A therapy chair has a lift behind its backrest. A carriage with a heavy side arm slides up and down two parallel uprights; this is one of them.

- Stands on a welded frame tube, and carries a yoke on its top end 587 mm higher.
- The carriage's plastic liners have a 30.6 mm square bore with 3 mm corner radii; on one of the two uprights it is 1.6 mm wider sideways. They run from 227 mm above the foot to the top, and nothing may stand proud there.
- A cross bar, 25 mm high, meets its inner side with its top at 227 mm and stays there for good.
- A threaded steel plug, 25 mm square and 20 mm high, sits fixed inside the top end.
- Load: 60 N m of fore-and-aft bending, at any height of the carriage. The upright with the narrower liners alone guides the carriage sideways, and takes about 80 N m that way as well: some 190 N of arm, drive and patient's arm hang about 0.42 m out to the side.
- Indoors, wiped down daily.
- 400 a year.

The liners fix the outside at 30 mm square, which leaves them 0.6 mm of play fore and aft before coating. Ordinary structural tube can be 0.5 mm over size, and with 0.08 mm of paint on each face it would bind. So this must be precision tube, at most 0.2 mm over size, which leaves 0.24 mm. What I choose is the section behind that face. S235 box tube with a 2 mm wall has a section modulus of (30⁴ - 26⁴) / (6 x 30) = 1,961 mm³, or 1,865 mm³ with its corners rounded, so 60 N m gives 32 MPa. On the upright that guides the carriage sideways the 80 N m come on top, and the two together give at most 75 MPa, about a third of the 235 MPa at which S235 yields. Even if the moments act over the full height, the top moves only about 1.8 mm fore and aft and 2.3 mm sideways. The 26 mm bore takes the 25 mm plug loosely, so it drops in and is welded without fitting.

The tube is sawn square to 587 mm and gets no holes at all. The bar, the foot and the plug are all welded, so the sliding faces stay whole and there is no edge for a liner to catch on. The bar is welded along its lower edge and its sides only, since a bead on its top would stand in the liners' way. Precision tube of a stock size and one saw setting suit the quantity, and both uprights are the same piece.

CAD program (build123d, mm):

```python
"""Upright."""

import math
from functools import cache
from typing import NamedTuple
from build123d import *

RAIL_TOP = 457
POST_W = 30
POST_TOP = 1044
X, Y, Z = Vector(1, 0, 0), Vector(0, 1, 0), Vector(0, 0, 1)
DRILL_POINT = 0.3  # of the diameter, at 118 degrees


def tan(degrees):
    return math.tan(math.radians(degrees))


def spot(at, way=Z, x=None):
    """A place whose z points along way."""
    way = Vector(way)
    return Plane(Vector(at), x_dir=x or (Y if abs(way.normalized().X) > 0.99 else X - way * (way.X / way.length**2)), z_dir=way).location


def drill(bores):
    """Cuts the holes from the part that is being built."""
    for bore in bores:
        r, (core, deep) = bore.d / 2, bore.pilot
        rim = [(0, 0), *([(bore.sink / 2, 0), (r, bore.sink / 2 - r)] if bore.sink else [(r, 0)]), (r, bore.depth)]
        if deep > bore.depth:
            rim += [(core / 2, bore.depth), (core / 2, deep)]
        rim.append((0, deep + (0 if bore.kind == "bored" else DRILL_POINT * core)))
        tool = Solid.revolve(Face(Wire.make_polygon([(x, 0, z) for x, z in rim])), 360, Axis.Z)
        add(tool.moved(spot(bore.at, bore.along)), mode=Mode.SUBTRACT)


def box_tube(w, h, wall=2, r=3):
    return {"type": "box", "w": w, "h": h, "wall": wall, "r": r}


class Cut(NamedTuple):
    """A length of stock along z from 0, with its holes and the mitres of its ends."""

    stock: dict
    length: float
    holes: tuple = ()
    start: float = 0
    end: float = 0


def sawn(cut):
    stock, wall, spare = cut.stock, cut.stock.get("wall"), 30
    with BuildPart() as piece:
        with BuildSketch(Plane.XY.offset(-spare)):
            if "d" in stock:
                Circle(stock["d"] / 2)
                if wall:
                    Circle(stock["d"] / 2 - wall, mode=Mode.SUBTRACT)
            else:
                RectangleRounded(stock["w"], stock["h"], stock["r"])
                if wall:
                    RectangleRounded(stock["w"] - 2 * wall, stock["h"] - 2 * wall, stock["r"] - wall, mode=Mode.SUBTRACT)
        extrude(amount=cut.length + 2 * spare)
        split(bisect_by=Plane((0, 0, 0), z_dir=(-tan(cut.start), 0, 1)), keep=Keep.TOP)
        split(bisect_by=Plane((0, 0, cut.length), z_dir=(-tan(cut.end), 0, 1)), keep=Keep.BOTTOM)
        drill(cut.holes)
    return piece.part


UPRIGHT = Cut(box_tube(POST_W, POST_W), POST_TOP - RAIL_TOP)


@cache
def make_upright():
    return sawn(UPRIGHT)


result = make_upright()
```
